A compound gear is wanted for the middle of a small car's gear train, 40,000 a year, to take 2:1 from one shaft and give 2:1 back to another gear on that same shaft, 11.25 mm away. It turns at 1,600 rpm, greased, on a 2 mm steel pin that itself turns at 200 rpm, and passes up to 13 mN m. Above its back face, the driving PA6 pinion (15 teeth, module 0.5, 20°, profile shift +0.2) reaches 2.9 mm and the driven PA6 wheel (30 teeth, profile shift -0.2) lies from 4.7 to 6.1 mm; a fixed boss stands 0.15 mm below the back, and the output gear begins 6.5 mm up but can shift 0.32 mm toward this part when the wheel is pushed, a thrust this part must never carry.

Thrust decides the length. The hub is 6.2 mm long between faces 6.65 mm apart, so it floats by 0.45 mm. The output gear can come in by only 0.32 mm, and never clamps it.

Module 0.5 and 11.25 mm between centres give 45 teeth a pair, so 2:1 both ways means a 30-tooth wheel and a 15-tooth pinion. The wheel is 2.6 mm thick and lies wholly within the driving pinion's reach. The pinion runs up to 6 mm and covers 1.3 of the driven wheel's 1.4 mm. Above it only a 4.8 mm hub continues, so the teeth never rub on the output gear.

Acetal suits the two PA6 mates and runs freely on the steel pin in a 2.1 mm bore. It is moulded in one shot. A ring 0.7 mm deep, between 4.9 and 6.1 mm radius, thins the web so that it cools more evenly with the teeth. Its floor has 0.3 mm fillets.

The model, in CadQuery:

```python
"""Idler gear."""

from math import acos, cos, pi, radians, sin, tan
import cadquery as cq

PIN_PLAY = 0.1
MODULE, PRESSURE_ANGLE, TOOTH_THINNING, ROOT_ARC_H = 0.5, 20, 0.05, 0.2
SMALL = dict(teeth=15, shift=0.2)
LARGE = dict(teeth=30, shift=-0.2)
IDLER_Z = -1.2
OUTPUT_Z = 5.3
IDLER_T = 2.6
IDLER_PINION_H = 6
IDLER_PLAY = 0.3  # over the idler's hub: with the play under it, more than the output shaft can move in, so no wheel thrust passes through it
WEB_RADII, WEB_DEPTH = (4.9, 6.1), 0.7  # ring that thins the idler's web
PIN_D = 2
LEAD_IN, ROOT_R = 0.3, 0.3
BOSS_D = 4.8


def polar(radius, angle):
    return radius * cos(angle), radius * sin(angle)


def half_tooth(radius, teeth, shift, angle=PRESSURE_ANGLE):
    """Half the angle that an involute tooth takes up at this radius."""
    alpha = radians(angle)
    at = acos(min(1, MODULE * teeth / 2 * cos(alpha) / radius))
    thickness = MODULE * (pi / 2 + 2 * shift * tan(alpha)) - TOOTH_THINNING
    return thickness / (MODULE * teeth) + tan(alpha) - alpha - tan(at) + at


def gear_outline(teeth, shift, addendum=1, dedendum=1.25, angle=PRESSURE_ANGLE):
    """A spur gear with fully rounded roots and one tooth on +x. Addendum and dedendum are in modules."""
    root_r, tip_r = MODULE * (teeth / 2 + shift - dedendum), MODULE * (teeth / 2 + shift + addendum)
    arc_r = root_r + ROOT_ARC_H
    foot_r = MODULE * teeth / 2 * cos(radians(angle))
    mid_r = (foot_r + tip_r) / 2
    root_half, mid_half, tip_half = [half_tooth(r, teeth, shift, angle) for r in (foot_r, mid_r, tip_r)]
    pitch = 2 * pi / teeth
    outline = cq.Workplane("XY").moveTo(*polar(arc_r, -root_half))
    for mid in (k * pitch for k in range(teeth)):
        outline = (
            outline.lineTo(*polar(foot_r, mid - root_half))
            .threePointArc(polar(mid_r, mid - mid_half), polar(tip_r, mid - tip_half))
            .lineTo(*polar(tip_r, mid + tip_half))
            .threePointArc(polar(mid_r, mid + mid_half), polar(foot_r, mid + root_half))
            .lineTo(*polar(arc_r, mid + root_half))
            .threePointArc(polar(root_r, mid + pitch / 2), polar(arc_r, mid + pitch - root_half))
        )
    return outline.close()


height = OUTPUT_Z - IDLER_Z - IDLER_PLAY

# wheel, with its web thinned by a ring with rounded corners
wheel = (
    gear_outline(**LARGE)
    .extrude(IDLER_T)
    .faces(">Z")
    .workplane(origin=(0, 0, IDLER_T))
    .circle(WEB_RADII[1])
    .circle(WEB_RADII[0])
    .cutBlind(-WEB_DEPTH)
    .edges("%CIRCLE")
    .edges(">>Z[-2]")
    .fillet(ROOT_R)
)

pinion = gear_outline(**SMALL).extrude(IDLER_PINION_H)
boss = cq.Workplane("XY").circle(BOSS_D / 2).extrude(height)

# bore, with a lead-in at the end that meets the pin first
result = (
    wheel.union(pinion)
    .union(boss)
    .faces(">Z")
    .workplane(origin=(0, 0, height))
    .hole(PIN_D + PIN_PLAY)
    .faces(">Z")
    .edges(cq.selectors.RadiusNthSelector(0))
    .chamfer(LEAD_IN)
)
```
